A mast with a beacon and a lamp stands on top of an underwater vehicle and needs a footing. Datum: the rear fixing screw, on the centreline; sizes in mm, forward positive.

- Two 6 mm rails, 52 apart, run fore and aft. Their tops and the top of a rear support lie in one plane.
- Rear screw: M3 at (0, 0).
- Front: clamping hooks take M3 screws at (66.5, ±32.5).
- Mast post: 36 across, centred at 23, two M4 screws from below at (23, ±11).
- Room: a frame boss begins at 70.7; a screw cap begins 8.5 behind the datum.
- Load: 0.8 kg at 2 g, acting fore and aft 110 above the rails.
- Sea water. Make 2,000 a year.

All seats lie in one plane, so a flat plate does the job. I laser-cut it from 3 mm 5052, which stands up to sea water, and anodise it. Outline and holes come off in one cut, with no bends.

The plate is 62 mm wide, enough to rest on both rails, and widens to 77 mm at the front, where the hook screws sit outboard of the rails. It is 76.5 mm long: 0.2 mm short of the frame boss at one end and 2.5 mm short of the cap at the other. Corners are rounded at 3 mm for wet hands.

The mast's load is 0.8 × 19.6 = 15.7 N at 110 mm, or 1.73 N m. Across the two post holes 53 mm of width remains, with a section modulus of 53 × 3² / 6 = 80 mm³. Even if that section took the whole moment, the stress would be 22 MPa, so 3 mm is ample.

The part in CadQuery (millimetres):

```python
"""Saddle. Forward is -x; the datum, the rear screw, is at x = -51, and the underside at z = 0."""

import cadquery as cq

RAIL_Y = 26
NOSE_SCREW_X = -51
SADDLE_T = 3
HOOK_X, HOOK_W, HOOK_SCREW = -117.5, 8, 6.5  # hooks clamp the saddle to the rails right at the front frame, so that a push on the mast hardly bends them
SADDLE_END = NOSE_SCREW_X + 6
POST_X = -74
POST_SCREWS = (-11, 11)
SADDLE_SCREWS = [(HOOK_X, b * (RAIL_Y + HOOK_SCREW)) for b in (-1, 1)]

half = [(SADDLE_END, RAIL_Y + 5), (HOOK_X + 16, RAIL_Y + 5), (HOOK_X + 5, RAIL_Y + 12.5), (HOOK_X - HOOK_W / 2, RAIL_Y + 12.5)]

saddle = (
    cq.Workplane("XY")
    .polyline(half + [(x, -y) for x, y in half[::-1]])
    .close()
    .extrude(SADDLE_T)
    .edges("|Z")
    .fillet(3)
    .faces(">Z")
    .workplane(origin=(0, 0, 0))
    .pushPoints(SADDLE_SCREWS + [(NOSE_SCREW_X, 0)])
    .hole(2 * 1.7)
    .faces(">Z")
    .workplane(origin=(0, 0, 0))
    .pushPoints([(POST_X, y) for y in POST_SCREWS])
    .hole(2 * 2.25)
)

result = saddle
```
